This box carries a rover's battery at the front of the chassis, in dust and rain. Datum: the middle of its underside, x to the left, y to the rear.

The pack is 135 × 112 × 72 mm, 2.2 kg, on a foam pad 6.5 mm thick when squeezed. A strap over it takes M4 screws at x ±78. People lower the pack in by hand, often at an angle. The box is held by M4 screws at x ±32, y −50 and M5 at x ±35, y 40, tightened from inside.

A lid closes on a rim 206 × 152 mm with 14 mm corners, 106 mm up. Two latches sit at y ±86, each with two 2.9 mm tapping screws at x ±8, 40.5 mm up. A 20 mm threaded power socket passes the left wall at y −30, 36.5 mm up, and needs a flat upright seat and a 3 mm wall. Three a year.

Posts, ribs and seats on every wall would make a costly mould, and three boxes can't pay for it. Printed in PA12 powder they come in one piece, with no supports to remove. Walls and floor are 3 mm, and the walls lean out from 192 × 138 mm at the foot to the rim.

Eight ribs locate the pack with 0.5 mm to spare at each side. Higher up they slope back into the walls, to guide a pack lowered askew. Two 12 mm posts rise to the pack's top, 81.5 mm up, and take threaded inserts for the strap, since screws would soon wear out threads in plastic. A pack let down too far to one side could catch on a post, whose flat top begins 72 mm from the middle. So the ribs' slope into the walls starts level with the posts' tops, where the four ribs at the pack's ends stand at 71 mm and lead the pack past. If it started 6 mm lower, these four would already have drawn back to 77.1 mm there, and would leave 5 mm of each post's top in the pack's way.

Because the walls lean, each latch gets an upright block out to 86 mm, and the socket gets a 36 mm square pad, bored from inside to leave 3 mm under its nut. The four floor holes are 5.5 mm and need sealing washers.

CAD program (CadQuery, mm):

```python
"""Front box. x and y run from the middle of its footprint, but z from the ground: the underside lies at z = 267.5."""

import cadquery as cq

BEAM_Z = 237.5
CLEAR = {2: 2.4, 2.5: 2.9, 3: 3.4, 4: 4.5, 5: 5.5}
BLOCK_H = 60
FRONT_BOX_Y, FRONT_BOX_Z = 150, BEAM_Z + BLOCK_H / 2
FRONT_BOX_LOW, FRONT_BOX_HIGH, FRONT_BOX_H, FRONT_BOX_CORNER, BOX_WALL = (192, 138), (206, 152), 106, 14, 3
FRONT_LID = (228, 172)
FRONT_BOX_SCREWS, FRONT_BOX_BOLTS = (32, 100), (35, 190)
LATCH_W = 25
LATCH_SCREW_X = 8
LATCH_Z = 308
BATTERY = (135, 112, 72)
BATTERY_PAD = 6.5
TIE_X = 78
POWER_D = 20


def both(points):
    """The points and their mirror images, in order round an outline."""
    return [*points, *[(-p[0], *p[1:]) for p in reversed(points)]]


def rounded(size, radius, grow=0):
    return cq.Sketch().rect(size[0] + 2 * grow, size[1] + 2 * grow).vertices().fillet(radius + grow)


def tub(low, high, grow=0):
    """The box's tapered form between two heights."""
    bottom = rounded(FRONT_BOX_LOW, FRONT_BOX_CORNER, grow)
    top = rounded(FRONT_BOX_HIGH, FRONT_BOX_CORNER, grow).moved(cq.Location((0, 0, high - low)))
    return cq.Workplane("XY", origin=(0, 0, low)).placeSketch(bottom, top).loft(ruled=True)


def drill(d, depth, z, points):
    """Holes that go down from z."""
    return cq.Workplane("XY", origin=(0, 0, z)).pushPoints(points).circle(d / 2).extrude(-depth)


FRONT_BOX_TOP = FRONT_BOX_Z + FRONT_BOX_H
FRONT_FLOOR = FRONT_BOX_Z + BOX_WALL
BATTERY_TOP = FRONT_FLOOR + BATTERY_PAD + BATTERY[2]
FRONT_FIXINGS = [(x, y - FRONT_BOX_Y) for x, y in both([FRONT_BOX_SCREWS, FRONT_BOX_BOLTS])]
BATTERY_SOCKET = cq.Workplane("YZ", origin=(FRONT_BOX_HIGH[0] / 2, -30, 304))
TIES = both([(TIE_X, 0)])


def cradle_rib(k, side, place):
    """Slopes up into the wall from the height of the posts' tops, to guide the battery down past them. k: 0 across the box, 1 along it."""
    inner, low, high = BATTERY[k] / 2 + 0.5, (FRONT_BOX_LOW[k] - BOX_WALL) / 2, (FRONT_BOX_HIGH[k] - BOX_WALL) / 2
    edge = [(inner, FRONT_FLOOR - 1), (inner, FRONT_FLOOR + 30), (inner + 3, BATTERY_TOP), (high, FRONT_BOX_TOP - 0.5), (low, FRONT_FLOOR - 1)]
    plane = cq.Workplane(("XZ", "YZ")[k]).workplane(offset=place)
    return plane.polyline([(side * u, z) for u, z in edge]).close().extrude(BOX_WALL / 2, both=True)


box = (
    tub(FRONT_BOX_Z, FRONT_BOX_TOP)
    .union(cq.Workplane("XY", origin=(0, 0, LATCH_Z - 6)).rect(LATCH_W, FRONT_LID[1]).extrude(30))
    .union(BATTERY_SOCKET.rect(POWER_D + 16, POWER_D + 16).extrude(-8))
    .cut(tub(FRONT_FLOOR, FRONT_BOX_TOP, -BOX_WALL))
    .cut(BATTERY_SOCKET.workplane(offset=-BOX_WALL).circle(POWER_D / 2 + 6).extrude(-10))
    .cut(BATTERY_SOCKET.circle((POWER_D + 0.4) / 2).extrude(-BOX_WALL))
    .union(cq.Workplane("XY", origin=(0, 0, FRONT_FLOOR)).pushPoints(TIES).circle(12 / 2).extrude(BATTERY_TOP - FRONT_FLOOR))
)

for s in (1, -1):  # the battery's cradle
    for place in (-52, 52):
        box = box.union(cradle_rib(0, s, place))
    for place in (-18, 18):
        box = box.union(cradle_rib(1, s, place))

box = box.cut(drill(5, 12, BATTERY_TOP, TIES))
box = box.cut(drill(CLEAR[5], BOX_WALL, FRONT_FLOOR, FRONT_FIXINGS))

for s in (1, -1):  # the latches' screws
    box = box.cut(
        cq.Workplane("XZ", origin=(0, s * FRONT_LID[1] / 2, 0))
        .pushPoints(both([(LATCH_SCREW_X, LATCH_Z)]))
        .circle(2.3 / 2)
        .extrude(s * 10)
    )

result = box
```
